- Connects a workshop's overhead extraction hose to the roof of a soldering machine.
- The hose has a bore of 200 mm, is pushed on from above and is held by a band clip.
- The roof is flat 1.5 mm steel sheet, 1560 mm above the floor, with a round hole of 197 mm under the hose.
- Each hose draws 500 m³/h. The part carries only the hose's pull and slight suction.
- At one of the two places, screw heads stand on the roof round the hole. They come no nearer to its centre than 108 mm.
- The machine with all its fittings may be 1900 mm high.
- The air carries traces of flux and alcohol vapour.
- Needed: 240 a year, two on each machine.

The hose sets the outside at 200 mm and the roof's hole sets the bore at 197 mm, which leaves a wall of 1.5 mm. That is the roof's own thickness, so the two weld together easily, and the air meets no step. At 500 m³/h it passes at 0.139 / 0.0305 = 4.6 m/s.

A plain ring does the job. A strip of DC01, about 624 x 52 mm, is laser cut, rolled and seam welded, then welded to the roof and coated with the cabinet. Rolling needs no tool of its own, which suits 240 a year.

The ring stands 52 mm high, to give the hose and its clip a cylindrical seat. Its top is then at 1612 mm, well under the 1900 allowed.

It has no flange. The weld holds it, and at one of the two places a flange wider than 8 mm would run into the screw heads.

The model, in CadQuery:

```python
"""Exhaust collar."""

import cadquery as cq

SKIN = 1.5
COLLAR_D = 200
COLLAR_H = 52

bore = COLLAR_D - 2 * SKIN
outside = COLLAR_D
width = COLLAR_H

result = cq.Workplane("XY").circle(outside / 2).circle(bore / 2).extrude(width)
```
